Sealed fittings pass through the top of a round aluminium hull tube and are held from inside by a nut. The nut needs something flat to pull against, and the tube needs an earthing point beside it. One part should do both.

From the tube's axis: the fitting seats outside at 178.5 mm, and the bore's surface is at 168.3 mm radius. The 16 mm stem is plain for 12 mm below its seat, then threaded M16 × 1.5 down to 27 mm. The nut is 24 mm across flats and 8 mm high, and must be fully on the thread. Equipment slides past at 149.2 mm radius.

The earthing lead ends in a ring tag 8 mm wide and 1.6 mm thick, for an M4 × 8 screw. It needs metal contact with the tube. The space is dry, and the only load is the nut's tightening. We use 12 a year.

The stem sets the thickness. Below 1.8 mm the nut would meet the plain part of the stem; above 8.8 mm it would run off the end. I choose 7 mm, because the M4 × 8 screw reaches 6.4 mm past its tag and so stays clear of the tube.

The block is milled from 6061 flat bar, aluminium like the tube, and left bare for contact. A ball mill shapes its back to the 168.3 mm radius; the other face is flat for the nut.

It is 32 mm wide, to carry the nut's 27.7 mm corners, and 50 mm long. The 16.5 mm stem hole lies 16 mm from one end. The M4 thread is 25 mm from it along the tube, which leaves about 7 mm between nut and tag. The nut's underside comes to 153.3 mm radius, 4 mm clear of the passing equipment.

The model, in CadQuery:

```python
"""Saddle."""

import cadquery as cq

TUBE_BORE = 336.55  # the stock tube's bore, beyond the boring bar's reach
TOP_BORE = 16
SADDLE_WIDTH, SADDLE_LENGTH, SADDLE_THICK, SADDLE_CORNER, SADDLE_TAG_Z = 32, 50, 7, 4, 25
SADDLE_Y, SADDLE_MIDDLE = TUBE_BORE / 2 - SADDLE_THICK, (SADDLE_LENGTH - SADDLE_WIDTH) / 2
SADDLE_FACE = cq.Workplane("XZ", origin=(0, SADDLE_Y, 0))


def make_saddle():
    tube = cq.Workplane("XY").circle(TUBE_BORE / 2).extrude(SADDLE_LENGTH, both=True)
    return (
        cq.Workplane("XZ", origin=(0, SADDLE_Y, SADDLE_MIDDLE))
        .rect(SADDLE_WIDTH, SADDLE_LENGTH)
        .extrude(-(SADDLE_THICK + 1))
        .edges("|Y")
        .fillet(SADDLE_CORNER)
        .intersect(tube)
        .copyWorkplane(SADDLE_FACE)
        .pushPoints([(0, 0)])
        .hole(TOP_BORE + 0.5)
        .copyWorkplane(SADDLE_FACE)
        .pushPoints([(0, SADDLE_TAG_Z)])
        .hole(4)
    )


result = make_saddle()
```
